Wanted: the motor gear for a small toy drive, two per car, 400,000 a year.

It sits on a knurled 1 mm steel shaft that stands 4.2 mm out of the motor's front. A 4 mm boss fills the first 1 mm. It drives an acetal gear with 27 teeth of module 0.3, 20° pressure angle, profile shift -0.4 and an outside diameter of 8.61 mm. The centres are 5.4 mm apart, and the mate's teeth run from 1.5 to 3.1 mm off the motor's front. The reduction is 3:1.

The motor turns at about 15,000 rpm under load and stalls at 0.8 mN m. When a cat pins a wheel, about 4 mN m hits this gear. The gear must not slip on the shaft, and it should run quietly with a little grease.

A 3:1 step from 27 teeth leaves nine, which is few: unshifted, they would be undercut at the root. A shift of +0.4 thickens them and matches the mate's -0.4, so the 5.4 mm centres hold. The tips are kept low, at 3.48 mm across, so they do not run to a point. The roots are rounded and clear the mate's tips by 0.06 mm.

PA6 is chosen because the mate is acetal, and unlike plastics run better together. The piece is injection moulded, with the teeth in one half of the mould.

The bore is 0.95 mm, a press of 0.05 on the knurled shaft. That leaves 0.56 mm of plastic under the roots. At 4 mN m the teeth carry 4/1.35 = 3 N; whether the press holds is for a test.

It is 2.3 mm long against a mate of 1.6, so a small error in pressing it on costs no tooth width. A lead-in at the bore's mouth guides the shaft.

The part in build123d (millimetres):

```python
"""Pinion. z = 0 is its end toward the motor, with the lead-in; it sits 1.2 mm off the motor's front."""

import math
from build123d import *

MOTOR_SHAFT_D = 1
FINE, COARSE = 0.3, 0.4  # modules of the motor's stage, and of the two that take the shock of a pounce
SHIFT, BACKLASH, ROOT_FILLET = 0.4, 0.12, 0.3  # in modules, as are the heights of the teeth
PINION_ADDENDUM, PINION_DEDENDUM, WHEEL_DEDENDUM = 0.9, 1.45, 1.15
WHEEL_ADDENDUM = {FINE: 1.25, COARSE: 1.15}  # the contact ratio is 1.2 with all play taken up, and stays over 1 at the limits of the mouldings
MOTOR_TEETH = 9
STEP_FACE = 2.3
PINION_GRIP = 0.05  # on the knurl of the motor's shaft


def polar(radius, angle, about=(0, 0)):
    return about[0] + radius * math.cos(math.radians(angle)), about[1] + radius * math.sin(math.radians(angle))


def drilled(x, y, d, mouth, floor, lead=0.2, slope=0):
    """A hole along z with a lead-in at its mouth."""
    way = math.copysign(1, floor - mouth)
    with BuildPart() as hole:
        with BuildSketch(Plane.XZ):
            Polygon((0, mouth), (d / 2 + lead, mouth), (d / 2, mouth + way * lead), (d / 2 - slope * abs(floor - mouth), floor), (0, floor), align=None)
        revolve(axis=Axis.Z)
    return hole.part.moved(Pos(x, y))


def tip_radius(module, teeth, shift):
    """The pinions, which are shifted outward, are topped to keep a land."""
    return module * (teeth / 2 + shift + (PINION_ADDENDUM if shift > 0 else WHEEL_ADDENDUM[module]))


def toothed(module, teeth, shift):
    """An involute spur gear, 20 degrees, with rounded roots and a tooth on +x."""
    pitch, pressure = module * teeth / 2, math.radians(20)
    base, root = pitch * math.cos(pressure), pitch - module * ((PINION_DEDENDUM if shift > 0 else WHEEL_DEDENDUM) - shift)
    tip = tip_radius(module, teeth, shift)
    involute = lambda r: math.tan(math.acos(base / r)) - math.acos(base / r)
    half = lambda r: math.degrees((math.pi / 2 + 2 * shift * math.tan(pressure) - BACKLASH / 2) / teeth + involute(pitch) - involute(r))
    fillet_r = ROOT_FILLET * module
    foot = root + fillet_r
    low, run = max(foot, base), math.degrees(fillet_r / root)
    with BuildSketch() as gear:
        with BuildLine():
            for k in range(teeth):
                at = 360 * k / teeth
                for side in (-1, 1):
                    ThreePointArc(*[polar(r, at + side * half(r)) for r in (low, (low + tip) / 2, tip)])
                    if foot < low:
                        Line(polar(foot, at + side * half(low)), polar(low, at + side * half(low)))
                    RadiusArc(polar(foot, at + side * half(low)), polar(root, at + side * (half(low) + run)), -side * fillet_r)
                Line(polar(tip, at - half(tip)), polar(tip, at + half(tip)))
                Line(polar(root, at + half(low) + run), polar(root, at + 360 / teeth - half(low) - run))
        make_face()
    return gear.sketch


with BuildPart() as pinion:
    extrude(toothed(FINE, MOTOR_TEETH, SHIFT), STEP_FACE)
    add(drilled(0, 0, MOTOR_SHAFT_D - PINION_GRIP, 0, STEP_FACE, 0.15), mode=Mode.SUBTRACT)

result = pinion.part
```
